A soft rubber wedge, 31 mm wide, sits between two carbon leaves at the heel of a prosthetic foot. The gap opens rearward at 31 degrees, so every heel strike tries to squeeze the wedge out backward. We need a stop for it under the upper leaf.

The leaf's flat underside has two blind holes 1.3 mm deep, 3.5 mm across on the inner side of this left foot and 2.5 mm on the outer, each 7 mm from the centreline. Measured from their line, the stop's front face belongs 4.5 mm ahead. The lower leaf is 12.8 mm below at that face, measured square to the upper one. At the ultimate toe load the gap opens by 3.3 mm, and the wedge must still be caught.

The wedge is pushed in from the side by hand and has to pass over the stop. Wet, salty and sandy; 2,000 a year.

The front does the holding, so it is square to the leaf, with only 1 degree of draft. It is 4.5 mm high, more than the 3.3 mm by which the gap can open, and 24 mm wide, which leaves the wedge a wall at each side.

The sides slope at 45 degrees from 1.5 mm below the leaf, so the soft wedge can ride over them. The rear falls away to 1.5 mm as well.

Two pegs, 3.4 and 2.4 mm across and 1 mm long, place the lug for bonding and take the thrust with the glue. As they differ, it cannot go on back to front.

Hard polyurethane, 75 Shore D, holds its edge against the softer wedge and does not corrode. It is injection moulded and parted at the glue face.

CAD program (OpenSCAD, mm):

```openscad
/*
Wedge lug. A key whose square front keeps the wedge from backing out. The wedge comes in from the side, and its soft wall folds over the sloping end.

The origin is on the leaf's underside, in the middle of the front face's top edge, 4.5 mm ahead of the pegs' line. X points to the outer side of the foot, Y to the heel, Z up.
*/

$fn = 96;

DRAFT = 1;
LUG_W = 24;
LUG_L = 9;
LUG_H = 4.5;
LUG_LAND = 3.5;
LUG_TAIL = 1.5;
LUG_RAMP = 45;
PEGS = [[-7, 3.5], [7, 2.5]];  // x, hole: they differ, so that the lug cannot be bonded back to front
PEG_Y = 4.5;
PEG_L = 1;
PEG_PLAY = 0.1;
PEG_TAPER = 0.1;  // off the radius, over the peg's length
eps = 0.01;

// Side view, with y to the right and z up.
module side_profile() {
    polygon([
        [0, 0],
        [LUG_H * tan(DRAFT), -LUG_H],
        [LUG_LAND, -LUG_H],
        [LUG_L, -LUG_TAIL],
        [LUG_L, 0]
    ]);
}

// Front view, with x to the right and z up; it stands eps proud of the top.
module front_profile() {
    run = (LUG_H - LUG_TAIL) / tan(LUG_RAMP);
    polygon([
        [LUG_W / 2, eps],
        [LUG_W / 2, -LUG_TAIL],
        [LUG_W / 2 - run, -LUG_H],
        [-LUG_W / 2 + run, -LUG_H],
        [-LUG_W / 2, -LUG_TAIL],
        [-LUG_W / 2, eps]
    ]);
}

module key() {
    intersection() {
        rotate([90, 0, 90])
            linear_extrude(height = LUG_W + 2 * eps, center = true)
                side_profile();
        rotate([90, 0, 0])
            linear_extrude(height = 2 * (LUG_L + eps), center = true)
                front_profile();
    }
}

// The cone runs on into the key by eps.
module peg(hole) {
    r = (hole - PEG_PLAY) / 2;
    translate([0, 0, -eps])
        cylinder(h = PEG_L + eps, r1 = r + PEG_TAPER * eps / PEG_L, r2 = r - PEG_TAPER);
}

union() {
    key();
    for (p = PEGS)  // they place it for bonding and take the wedge's thrust
        translate([p[0], PEG_Y, 0])
            peg(p[1]);
}
```
